Please design the service cover in the deck of a benchtop soldering robot. Through it a technician reaches fuses, a relay and motor drivers in the base, where 220 V wires also run.

The opening is 140 mm wide and 357 mm long, with corners of 6 mm radius. At each end a cross member forms a ledge 40 mm long, 4.76 mm below the deck's top. It has two M4 threads, 45 mm either side of the middle and 10 mm in from the opening's end. Between the ledges nothing supports the cover.

It should lie flush, so that solder and wire ends can be wiped off, and leaves no edge to grip. It must be earthed by a wire of its own, as it is lifted out often. There is no working load; flux fumes and solder splashes fall on it. We need 300 a year.

This is a flat plate, so it is laser cut; countersinks and threads follow in a jig. Steel S235 of 4.76 mm fills the depth of the ledge and brings the top level with the deck. The outline is 139.4 x 356.4 mm, which leaves 0.3 mm all round in the opening.

Four countersunk M4 screws keep the surface free of heads. As there is no edge to grip, an M4 thread between the two front screws takes one of the cover's own screws to lift it by. The plate is thick enough for that: 4.76 / 0.7 gives nearly seven turns.

Powder coating protects the steel from flux but insulates it. With mains wires below, the cover can't rely on its screws for earth. A stud hole 57 mm behind the front edge of the opening takes the earth wire, clear of the ledge, and the steel round it is left bare.

CAD program (CadQuery, mm):

```python
"""Deck hatch. x = 0 is the opening's middle; y runs back from the robot's nose, with the opening's front edge at 68;
z runs up from the underside of the base, with the deck's top at 116."""

import cadquery as cq

CLEARANCE = {2: 2.4, 3: 3.4, 4: 4.5, 5: 5.5, 6: 6.6, 8: 9}
BASE_H = 116
DECK_T = 4.76
MEMBER_FRONT, MEMBER_REAR = 78, 415
DECK_HATCH_HALF = 70
DECK_HATCH_LAP = 10
DECK_HATCH_TAPS = (-45, 45)
HATCH_EARTH_AT = (-40, 125)
GAP = 0.3  # all round the cover in its opening
WINDOW_R = 6

DECK_HATCH_SCREWS = [(x, y) for x in DECK_HATCH_TAPS for y in (MEMBER_FRONT, MEMBER_REAR)]


def deck_opening(gap=0):
    """Outline of the opening in the deck; with a gap, that of the cover in it"""
    width = 2 * (DECK_HATCH_HALF - gap)
    length = MEMBER_REAR - MEMBER_FRONT + 2 * (DECK_HATCH_LAP - gap)
    return (
        cq.Sketch()
        .push([(0, (MEMBER_FRONT + MEMBER_REAR) / 2)])
        .rect(width, length)
        .reset()
        .vertices()
        .fillet(WINDOW_R - gap)
        .reset()
    )


result = (
    cq.Workplane("XY", origin=(0, 0, BASE_H))
    .placeSketch(deck_opening(GAP))
    .extrude(-DECK_T)
    .faces(">Z")
    .workplane(origin=(0, 0, BASE_H))
    .pushPoints(DECK_HATCH_SCREWS)
    .cskHole(CLEARANCE[4], 2 * 1.12 * 4, 90)
    .pushPoints([
        (0, MEMBER_FRONT),  # one of its screws lifts it here
        HATCH_EARTH_AT,  # earth stud
    ])
    .hole(4)
)
```
